Enclose the drives on top of a robot's forearm. Datum: elbow axis, x toward the tool, z = 0 at the frame's rim, in mm.

- The rim is 110 wide, with a nose of R42.5 about the tool shaft at x = 130 and a rear of R48.5 about the datum. Behind x = 44 it steps up by 7.
- M4 threads in the frame: (122, ±39.5).
- A connector panel lies at z = 138.7, with M3 threads beneath it at (20, ±34) and (42, ±34). The panel spans x = -26 to 84 and y = ±38.5, and a tongue 14 wide in its middle runs on to x = 104. Its fittings fill x = -18 to 79 and y = -24 to 30.6, whichever way their nuts are turned. One is a cable conduit that stays connected while the cover is lifted.
- Two 40 square motors stand at (45, ±23), the taller up to z = 121.
- A 30 mm collar on the tool shaft passes in and out through the top.
- No openings for dust beyond these. People touch and lean on it.
- 1,500 a year.

A closed shell with a sloped front and a tower is costly to fold or mill, and 1,500 a year pays for a mould. It is ABS with 2.5 mm walls.

The outside leans in by 3° so that the shell leaves its mould. Over 121 mm that costs 6.3 mm a side, and the taller motor still clears the wall.

The top wall rests on the connector panel and is screwed to it. A window lets the panel's fittings through, so the cover slides up along the conduit while that stays connected. Its front edge lies at x = 80, since x = 79 would leave next to no gap. A side at y = 30 would overlap a nut with a corner outward by 0.6 mm, so at +y, ahead of the screws, a bay takes it out to y = 31.5, which clears the nut by 0.9 mm. Beside the screws it stays at y = 30, as 31.5 would leave only 0.8 mm to their holes. The panel laps the window by at least 4 mm and closes it from below.

At the front the top slopes down at 42°, leaving a round tower 45 mm across about the tool shaft and, behind it, a neck at full height over the panel's tongue. Its 34 mm hole clears the moving collar by 2 mm.

The two M4 screws sit low, near the frame. A long scoop in each side lets a driver reach them from above and ends in a floor 3.5 mm thick. Rounded edges outside and 1.25 mm radii inside, along the scoops and under the tower's top, ease the corners. Hands meet the tower's top rim too, and a square one would be sharp, so it has a 1 mm radius.

The part in build123d (millimetres):

```python
"""Cover. The frame's rim, z = 0 in the brief, lies at z = 253 here; x and y are the brief's."""

import math
from functools import cache
from build123d import *

LINK_2 = 130
CLEAR = {3: 3.4, 4: 4.5, 5: 5.5, 6: 6.6, 8: 9}  # ISO 273 medium
TOP_Z = 394.2  # the cover's top
SEAM_Z = 253
REAR_SEAM_Z = 260
REAR_SEAM_X = 44
NOSE_R = 42.5
FORE_HALF = 55
COVER_REAR_R = 46.5
COVER_SCREWS = [(122, s * 39.5) for s in (-1, 1)]
COVER_WALL, COVER_DRAFT, COVER_EDGE, COVER_BROW = 2.5, 3, 5, 12
COVER_INSIDE_R = COVER_WALL / 2  # where its walls meet
SLOPE_TOP_X, SLOPE_ANGLE = 89, 42
TOWER_R, TOWER_NECK, TOWER_STEP, TOWER_STEP_Z, TOWER_HOLE, TOWER_BLEND, TOWER_RIM_R = 22.5, 27, 0.6, 386, 34, 3, 1
SCOOP_R, SCOOP_Y, SCOOP_FLOOR, SCOOP_DRAFT, SCOOP_BLEND = 9, 43.5, 3.5, 1, 2
PANEL_REAR_R = 26
PANEL_FRONT = 84
PANEL_LAP = 4
PANEL_FLARE = 30
WINDOW_HALF = 30
WINDOW_BAY, WINDOW_BAY_AT = (32, 18), (63, 22.5)  # takes the window's side at +y out to 31.5, past a nut's corner
TOP_SCREW_Y = 34
TOP_SCREWS = [(x, s * TOP_SCREW_Y) for x in (20, 42) for s in (-1, 1)]
ON_FACE = (Align.CENTER, Align.CENTER, Align.MIN)
UNDER_FACE = (Align.CENTER, Align.CENTER, Align.MAX)


def tan(degrees):
    return math.tan(math.radians(degrees))


def polar(radius, angle, centre=(0, 0)):
    return centre[0] + radius * math.cos(math.radians(angle)), centre[1] + radius * math.sin(math.radians(angle))


def across(point):
    return point[0], -point[1]


def at(points, z):
    return Locations(*[(x, y, z) for x, y in points])


def block(x, y, z, mode=Mode.ADD):
    """A box between the limits x, y and z."""
    with Locations((min(x), min(y), min(z))):
        Box(*(abs(b - a) for a, b in (x, y, z)), align=Align.MIN, mode=mode)


def drilled(d, depth):
    Cylinder(d / 2, depth, align=UNDER_FACE, mode=Mode.SUBTRACT)


SHAFT_AT = (LINK_2, 0)


def forearm_outline(rear, inset, z):
    """A round nose and a round rear, joined by two arcs that touch both."""
    low, high = FORE_HALF, 2000
    for _ in range(50):
        side = (low + high) / 2
        runs = [math.sqrt((side - r) ** 2 - (side - FORE_HALF) ** 2) for r in (rear, NOSE_R)]
        low, high = (side, high) if sum(runs) < LINK_2 else (low, side)
    back = polar(rear - inset, math.degrees(math.atan2(side - FORE_HALF, -runs[0])))
    front = polar(NOSE_R - inset, math.degrees(math.atan2(side - FORE_HALF, runs[1])), SHAFT_AT)
    with BuildSketch(Plane.XY.offset(z)) as outline:
        with BuildLine():
            ThreePointArc(back, (inset - rear, 0), across(back))
            ThreePointArc(across(back), (runs[0], inset - FORE_HALF), across(front))
            ThreePointArc(across(front), (LINK_2 + NOSE_R - inset, 0), front)
            ThreePointArc(front, (runs[0], FORE_HALF - inset), back)
        make_face()
    return outline.sketch


SEAM_STEP = Plane(origin=(REAR_SEAM_X, 0, SEAM_Z), z_dir=(1, 0, 0.3))


def tower_outline(inset, z):
    """Round about the shaft, widening back into the cover."""
    flare = math.degrees(math.asin((TOWER_NECK - TOWER_R) / (LINK_2 - SLOPE_TOP_X)))
    touch = polar(TOWER_R - inset, 90 - flare, SHAFT_AT)
    root = polar(LINK_2 - SLOPE_TOP_X + 12, 180 - flare, touch)
    with BuildSketch(Plane.XY.offset(z)) as outline:
        with BuildLine():
            ThreePointArc(across(touch), (LINK_2 + TOWER_R - inset, 0), touch)
            Polyline(touch, root, across(root), across(touch))
        make_face()
    return outline.sketch


def tower_crown(wall):
    """The tower above its step; outside and inside, its wall rounds into the top."""
    high = TOP_Z - TOWER_STEP_Z
    with BuildPart() as crown:
        extrude(tower_outline(wall + TOWER_STEP - high * tan(COVER_DRAFT), TOWER_STEP_Z - wall), high, taper=COVER_DRAFT)
        fillet(crown.edges().group_by(Axis.Z)[-1].sort_by(Axis.X)[1:], COVER_INSIDE_R if wall else TOWER_RIM_R)
    return crown.part


@cache
def cover_form(wall):
    """The cover's outside (wall = 0), or the room in it."""
    top, low = TOP_Z - wall, SEAM_Z + 40
    normal = Vector(math.sin(math.radians(SLOPE_ANGLE)), 0, math.cos(math.radians(SLOPE_ANGLE)))
    with BuildPart() as form:
        extrude(forearm_outline(COVER_REAR_R, wall, SEAM_Z), top - SEAM_Z, taper=COVER_DRAFT)
        split(bisect_by=Plane(Vector(SLOPE_TOP_X, 0, TOP_Z) - normal * wall, z_dir=normal), keep=Keep.BOTTOM)
        fillet(form.edges().filter_by(Axis.Y).sort_by(Axis.Z)[-1], COVER_BROW - wall)
        fillet([e for e in form.edges() if e.bounding_box().min.Z > low and not (e.geom_type == GeomType.LINE and abs(e.center().Y) < 0.01)], COVER_EDGE - wall)
        ledge = TOWER_STEP_Z - wall  # the tower's crown stands back by a small step, and its root blends into the slope
        extrude(tower_outline(wall - (top - low) * tan(COVER_DRAFT), low), ledge - low, taper=COVER_DRAFT)
        add(tower_crown(wall))
        slope = form.faces().filter_by(Axis((0, 0, 0), normal))[0]
        fillet(slope.edges().sort_by(lambda e: math.dist(tuple(e @ 0.5)[:2], SHAFT_AT))[:3], TOWER_BLEND + wall)
        for x, y in COVER_SCREWS:
            with Locations((x, math.copysign(SCOOP_Y, y), SEAM_Z + (0 if wall else SCOOP_FLOOR))):
                Cone(SCOOP_R + wall, SCOOP_R + wall + (top - SEAM_Z) * tan(SCOOP_DRAFT), top - SEAM_Z, align=ON_FACE, mode=Mode.SUBTRACT)
            fillet([e for e in form.edges(Select.NEW) if e.center().Z > low], COVER_INSIDE_R if wall else SCOOP_BLEND)
    return form.part


def panel_outline(inset, half):
    with BuildSketch() as outline:
        with BuildLine():
            touch = polar(PANEL_REAR_R - inset, 90 + PANEL_FLARE)
            ThreePointArc(touch, (inset - PANEL_REAR_R, 0), across(touch))
            shoulder = touch[0] + (half - touch[1]) / tan(PANEL_FLARE)
            FilletPolyline(touch, (shoulder, half), (PANEL_FRONT - inset, half), (PANEL_FRONT - inset, -half), (shoulder, -half), across(touch), radius=8)
        make_face()
    return outline.sketch


def seam_step():
    """Where the frame's raised rear takes the cover's place."""
    with BuildPart() as step:
        block((-80, REAR_SEAM_X + 5), (-90, 90), (SEAM_Z, REAR_SEAM_Z))
        split(bisect_by=SEAM_STEP, keep=Keep.BOTTOM)
    return step.part


@cache
def make_cover():
    with BuildPart() as cover:
        add(cover_form(0))
        add(cover_form(COVER_WALL), mode=Mode.SUBTRACT)
        add(seam_step(), mode=Mode.SUBTRACT)
        extrude(Plane.XY.offset(TOP_Z) * panel_outline(PANEL_LAP, WINDOW_HALF), -COVER_WALL, mode=Mode.SUBTRACT)
        with BuildSketch(Plane.XY.offset(TOP_Z)):  # the window's bay, ahead of the screws
            with Locations(WINDOW_BAY_AT):
                SlotOverall(*WINDOW_BAY)
        extrude(amount=-COVER_WALL, mode=Mode.SUBTRACT)
        with at([SHAFT_AT], TOP_Z):
            drilled(TOWER_HOLE, COVER_WALL)
        with at(TOP_SCREWS, TOP_Z):
            drilled(CLEAR[3], COVER_WALL)
        with at(COVER_SCREWS, SEAM_Z + SCOOP_FLOOR):
            Cone(CLEAR[4] / 2, CLEAR[4] / 2 + 0.1, SCOOP_FLOOR, align=UNDER_FACE, mode=Mode.SUBTRACT)
    return cover.part


result = make_cover()
```
